The litter bed in a tilted drum needs a low barrier at its front. The same part must hold down the front edge of the mat that lines the bed.

Datum: the drum's axis; s forward along it, v up from it.
- Drum: PP, 3 mm walls. The front wall's outer face is at s = 156, with a mouth of radius 200. The round wall has an outer radius of about 236 here.
- Mat: silicone, 2.5 thick, lying on the round wall and ending at about s = 138.
- Two countersunk 2.9 mm screws, 9.5 long with the head, come through the front wall at radius 223, 29° each side of the bottom. Their heads lie flush with its outer face.
- Rims along the bed's sides take over beyond x = ±140.
- The barrier must stand at least 5 mm above the mouth's lowest edge, and leave the cat's way in free.
- It is fitted, and later removed, through the mouth. Exposed to urine, digging claws and washing; 50,000 a year.

Barrier and clamp meet in the corner between the drum's front wall and its round wall, so an L-shaped strip does both jobs.

The upright leg is 2.5 mm thick and lies against the front wall. Its top edge is at v = -192, which is 8 mm above the mouth's lowest point. Toward the sides it rises to v = -170 to meet the rims, with corners rounded to 40 mm where the slope begins.

The other leg follows the round wall rearward to s = 130 and covers the last 8 mm of the mat. For the 2.5 mm mat it leaves 2.25 mm at the mat's edge and, because of the draft, 2.43 mm at s = 130. As drawn, the edge is so pinched across the whole width, but lightly: by 0.25 mm at its end and by only 0.07 mm at s = 130. In front of the mat it steps down to the drum's wall, and the mat's edge is buried.

Polypropylene stands urine and washing. The part is drawn from its mould along the drum's axis. The two screw bosses point the same way, so their pilot holes are moulded and nothing needs drilling.

CAD program (CadQuery, mm):

```python
"""Baffle. It stands above a full bed inside the drum's lip, and pinches the mat's front edge from rim to rim.
The origin is on the drum's axis at s = 0; z runs forward along s, and y is v, upward."""

import cadquery as cq
from math import atan2, cos, radians, sin, tan

DRAFT = 1
FINE_DRAFT = 0.6
SMALL = 2.9  # thread-forming screws
PILOT = {SMALL: 2.3}
BOSS = {SMALL: 6}
DRUM_R, DRUM_WALL = 246, 3
TRACK_R = 236
DRUM_FRONT = 156
FRONT_CORNER = 8
MAT_T = 2.5
MAT_FRONT = 138
MAT_SQUEEZE = 0.3
FIT = 0.05
BAFFLE_S, BAFFLE_V, BAFFLE_X = 130, -192, 140
ROLLER_S = 128
LINING = DRUM_WALL + FIT  # insets from the drum's skin: what lies on its wall, and the backs of rims and baffle on the mat
PINCH = LINING + MAT_T - MAT_SQUEEZE


def slope(angle):
    return tan(radians(angle))


def drum_radius(s):
    """The drum's skin along the rollers' track."""
    return TRACK_R - (s - ROLLER_S) * slope(FINE_DRAFT)


def on_front(angle, r):
    """A place on the drum's front wall."""
    return r * sin(radians(angle)), r * cos(radians(angle))


BAFFLE_SCREWS = [on_front(side * 151, 223) for side in (-1, 1)]


def turned(profile):
    """A body of revolution about z, from its (r, z) corners."""
    return cq.Workplane("XZ").polyline(profile).close().revolve(360, (0, 0, 0), (0, 1, 0))


def drum_body(inset, start):
    """The drum's solid forward of start, its skin moved in by inset."""
    front = DRUM_FRONT - inset
    skin = [(drum_radius(s) - inset / cos(radians(FINE_DRAFT)), s) for s in (start, front)]
    return turned([(0, start), *skin, (0, front)]).faces(">Z").edges().fillet(FRONT_CORNER - inset)


def baffle_span():
    """The room that the baffle takes between the rims, up to its top edge."""
    rise = atan2(22, BAFFLE_X - 100)
    reach = 40 * tan(rise / 2)  # from each corner of the top edge to the ends of its 40 mm fillet
    flat_x = 100 - reach
    slant_x, slant_v = 100 + reach * cos(rise), BAFFLE_V + reach * sin(rise)
    return (
        cq.Workplane("XY", origin=(0, 0, DRUM_FRONT))
        .moveTo(BAFFLE_X, -DRUM_R)
        .lineTo(BAFFLE_X, BAFFLE_V + 22)
        .lineTo(slant_x, slant_v)
        .tangentArcPoint((flat_x, BAFFLE_V), relative=False)
        .lineTo(-flat_x, BAFFLE_V)
        .tangentArcPoint((-slant_x, slant_v), relative=False)
        .lineTo(-BAFFLE_X, BAFFLE_V + 22)
        .lineTo(-BAFFLE_X, -DRUM_R)
        .close()
        .extrude(BAFFLE_S - DRUM_FRONT, taper=DRAFT)
    )


face, back = PINCH + 2.2, DRUM_FRONT - LINING - 2.6
rim = turned([
    (0, BAFFLE_S),
    (drum_radius(MAT_FRONT) - PINCH - 0.1, BAFFLE_S),
    (drum_radius(MAT_FRONT) - PINCH, MAT_FRONT + 0.3),
    (0, MAT_FRONT + 0.3),
])
hollow = turned([
    (0, BAFFLE_S),
    *[(drum_radius(s) - face, s) for s in (BAFFLE_S, back - 2)],
    (TRACK_R - face - 2, back),
    (0, back),
])
bosses = (
    cq.Workplane("XY", origin=(0, 0, DRUM_FRONT - DRUM_WALL - 1))
    .pushPoints(BAFFLE_SCREWS)
    .circle((BOSS[SMALL] + 0.6) / 2)
    .extrude(DRUM_WALL + 1 - 11.5, taper=DRAFT)
)
pilots = (
    cq.Workplane("XY", origin=(0, 0, DRUM_FRONT))
    .pushPoints(BAFFLE_SCREWS)
    .circle(PILOT[SMALL] / 2)
    .extrude(-10, taper=FINE_DRAFT)
)

result = (
    drum_body(LINING + 0.1, MAT_FRONT + 0.3)
    .union(rim)
    .cut(hollow)
    .intersect(baffle_span())
    .union(bosses)
    .cut(pilots)
)
```
